The scroll saw's table has a round opening at the blade, and I need the plate that fills it. Datum: the blade's centre, at the table's top.

The recess is 78 mm across and 3 mm deep. Below it a 10 mm thick ledge has a 70 mm hole. Two notches, 9 mm wide, reach 36 mm to the left and right at the ledge's underside. A third, 6.2 mm wide, reaches 38.6 mm to the rear.

The blade is 3 mm wide fore and aft and 0.3 mm thick. The table tilts up to 45 degrees about a fore-and-aft axis 22 mm below its top; seen from the table, the blade then leans to the right.

The plate must lie flush, go in one way only, and come out without tools while the blade is fitted. Work rests mainly on the table; allow 10 N from a fingertip. 12,000 a year.

At 45 degrees the blade crosses the top 22 mm to the right, so the main slot is 6 mm wide and runs 27 mm that way. A second slot, 4 mm wide, opens at the plate's edge and lets the 3 mm blade in from the side.

I mould the plate in ABS, 3 mm thick and 77.7 mm across. The tongue between the two slots is its weak place: 7 mm wide and 24 mm long. With 10 N at its end it sees 240 / 10.5 = 23 MPa, which ABS stands.

Two legs, 8 mm wide and 1.3 mm thick, snap under the ledge. Their barbs catch about 0.5 mm, with 45 degree faces, so a push from below frees them. Bending them past the notch takes about 1.2% of strain. Each barb needs a slide in the mould.

A 5 mm wide key at the rear drops into its notch. Turned round, the plate stands on the key and is plainly proud.

The model, in OpenSCAD:

```openscad
/* Table insert. One slot lets the blade lean as the table tilts; the other lets it in. Two legs snap under the ledge, and a push from below frees them.
Turned round, it stands proud on its key.
The origin is at the blade's centre on the plate's underside, 3 mm below the table's top. */

$fn = 96;

PLASTIC_DRAFT = 1;
TABLE_RIM = 13;
INSERT_D = 78;
INSERT_T = 3;
LEDGE = TABLE_RIM - 3;
LEG_W = 8;
LEG_Y = 35.6;
KEY_X = -38;
KEY_W = 5;
KEY_T = 2;
KEY_H = 4;

eps = 0.01;

module slots() {
    translate([0, 0, -eps])
        linear_extrude(INSERT_T + 2 * eps)
            polygon(concat(
                [[-7, -3.5], [14, -3.5], [14, 40], [10, 40], [10, 3], [3, 3]],
                [for (a = [0:5:90]) [1 + 2 * cos(a), 25 + 2 * sin(a)]],
                [for (a = [90:5:180]) [-1 + 2 * cos(a), 25 + 2 * sin(a)]],
                [[-3, 3], [-7, 3]]
            ));
}

module disc() {
    cylinder(d = INSERT_D - 0.3, h = INSERT_T, $fn = 360);
}

module key() {
    draft = 2 * KEY_H * tan(PLASTIC_DRAFT);
    translate([KEY_X + KEY_T / 2, 0, eps])
        mirror([0, 0, 1])
            linear_extrude(KEY_H + eps, scale = [1 - draft / KEY_T, 1 - draft / KEY_W])
                square([KEY_T, KEY_W], center = true);
}

catch = -LEDGE - 0.1;

module leg() {
    rotate([90, 0, 90])
        linear_extrude(LEG_W, center = true)
            polygon([
                [LEG_Y - 1.3, eps],
                [LEG_Y, eps],
                [LEG_Y, catch + 0.4],
                [LEG_Y + 0.9, catch - 0.5],
                [LEG_Y - 0.2, catch - 3],
                [LEG_Y - 1, catch - 3]
            ]);
}

difference() {
    union() {
        disc();
        key();
        leg();
        mirror([0, 1, 0]) leg();
    }
    slots();
}
```
